A safety lever in a switch box turns on this pivot, which stands inward from a 1.5 mm steel wall with an 8 mm hole. The lever is 3 mm thick with an 8 mm bore; its nearer face must run 5.7 mm in from the wall's outer face, with about 0.2 mm of play along the axis, and it has to come off from inside the box. When someone yanks the switch handle with the cover open, the lever blocks the linkage and loads the pivot sideways with 326 N; the box is used indoors, and 2,000 pivots are needed a year.

A round part with a shoulder and a groove is turned from bar, here in S235 because it is welded into the wall. The 7.8 mm shank fits the 8 mm holes of both wall and lever, and stands 1 mm proud outside, where the weld goes.

A 14 mm collar fills the space from the wall's inner face to the lever's. It sets the 5.7 mm spacing without a loose spacer, and rests on the thin wall over a wider circle than the shank would when the lever pushes sideways.

A groove 8.9 mm from the wall's outer face takes a 6 mm E-clip, so the 3 mm lever has 3.2 mm to run in and comes off without touching the weld.

The lever's middle is 5.7 mm from the wall's inner face. Even without the collar's help the shank sees 326 x 5.7 / 46.6 mm³ = 40 MPa there. The tip has a 0.5 mm chamfer for entering the lever.

The model, in build123d:

```python
"""Pivot stud. Welded in the near wall, whose outside is z = 0."""

from build123d import *

SHEET, STRAP, PLATE = 1.5, 2.5, 3  # steel thicknesses
CLIP_T = 0.7
PLAY = 0.2
THRUST_T = 1.5
LEVER_IN = STRAP + 2 * THRUST_T + PLAY  # from a wall's outside to the levers behind it
STUD_D = 8
STUD_COLLAR_D, STUD_PROUD, CLIP_D = 14, 1, 6
STUD_GROOVE = LEVER_IN + PLATE + PLAY
STUD_L = STUD_GROOVE + 3
DOWN = (Align.CENTER, Align.CENTER, Align.MAX)

with BuildPart() as stud:
    with Locations((0, 0, STUD_PROUD)):
        Cylinder((STUD_D - PLAY) / 2, STUD_PROUD + STUD_L, align=DOWN)
    chamfer(stud.edges().filter_by(GeomType.CIRCLE).sort_by(Axis.Z)[0], 0.5)
    with Locations((0, 0, -SHEET)):
        Cylinder(STUD_COLLAR_D / 2, LEVER_IN - SHEET, align=DOWN)
    with BuildSketch(Plane.XY.offset(-STUD_GROOVE)):  # for an E-clip DIN 6799 6
        Circle(STUD_D)
        Circle(CLIP_D / 2, mode=Mode.SUBTRACT)
    extrude(amount=-CLIP_T - 0.05, mode=Mode.SUBTRACT)

result = stud.part
```
